Watch straps look padded because something lies under their outer skin. That something is this part, one in each strap half.

Lengths run from the spring bar along the strap's inner side. The strap below is straight for 12 mm, then curved, with a 21 mm radius on its outer face. It is 2 mm thick on the curve, but 3 mm near the bar, where its end is folded back as far as 11.5 mm. A row of stitches holds that fold at 9 mm; it crosses the middle 15 mm of the outer face and stands 0.2 mm proud. The skin above is pressed to shape. It lifts off the strap just after the bar, has all but reached its full height at 7 mm, holds it to 37 mm, and is down again at 44 mm. There is 1.0 mm under it across the middle 10.7 mm, narrowing to 9.7 mm at 37 mm, and nothing at the seams, 8 to 9 mm either side of centre.

The part must keep the pad from going flat under a thumb or a sliding keeper loop, bend daily with the strap, and stand damp. It is never seen. 40,000 a year.

Leather bends, breathes and takes glue like the layers round it, so the pad ages with the strap. A plain die-cut strip, curved hot, is all the shape that is needed; the pressed skin gives the rounded look.

The strip is 1 mm thick and 10 mm wide, so its square edges stay under the full-height part, or within 0.2 mm of it at the far end, and hardly print through. It also stays 3 mm clear of each seam, so the needle never has to pierce it. The row across the strap at 9 mm must be sewn before the strip is glued on; the leather beds down over the stitches.

It starts 7 mm from the bar, where the skin is practically at full height, and ends at about 36 mm, 1 mm before the skin starts down. That takes 5 mm of straight and 72 degrees of curve, or 32 mm of strip. Forming the curve first keeps the strip from springing straight and lifting the skin.

The model, in FreeCAD:

```python
"""Filler."""

import math

import FreeCAD as App
import Part
from FreeCAD import Vector

PLY = 1
CLIMB = 46
LEAD = 12
LOOP_R = 19
FILLER_W = 10
FILLER_FROM = 7
FILLER_TURN = 72


def on_loop(height, angle):
    """The point at this height over the loop, turned by angle from the end of the lead."""
    r, a = LOOP_R + height, math.radians(angle)
    return Vector(LEAD + r * math.sin(a), -FILLER_W / 2, r * math.cos(a) - LOOP_R)


low = 2 * PLY
high = low + PLY

# side view: x along the lead, z outward
low_start = Vector(FILLER_FROM, -FILLER_W / 2, low)
high_start = Vector(FILLER_FROM, -FILLER_W / 2, high)
low_lead, low_mid, low_end = [on_loop(low, a) for a in (0, FILLER_TURN / 2, FILLER_TURN)]
high_lead, high_mid, high_end = [on_loop(high, a) for a in (0, FILLER_TURN / 2, FILLER_TURN)]

profile = Part.Wire([
    Part.LineSegment(low_start, low_lead).toShape(),
    Part.Arc(low_lead, low_mid, low_end).toShape(),
    Part.LineSegment(low_end, high_end).toShape(),
    Part.Arc(high_end, high_mid, high_lead).toShape(),
    Part.LineSegment(high_lead, high_start).toShape(),
    Part.LineSegment(high_start, low_start).toShape(),
])
result = Part.Face(profile).extrude(Vector(0, FILLER_W, 0))

# tilt the lead up to its climb
result.rotate(Vector(0, 0, 0), Vector(0, 1, 0), -CLIMB)

Part.show(result)
```
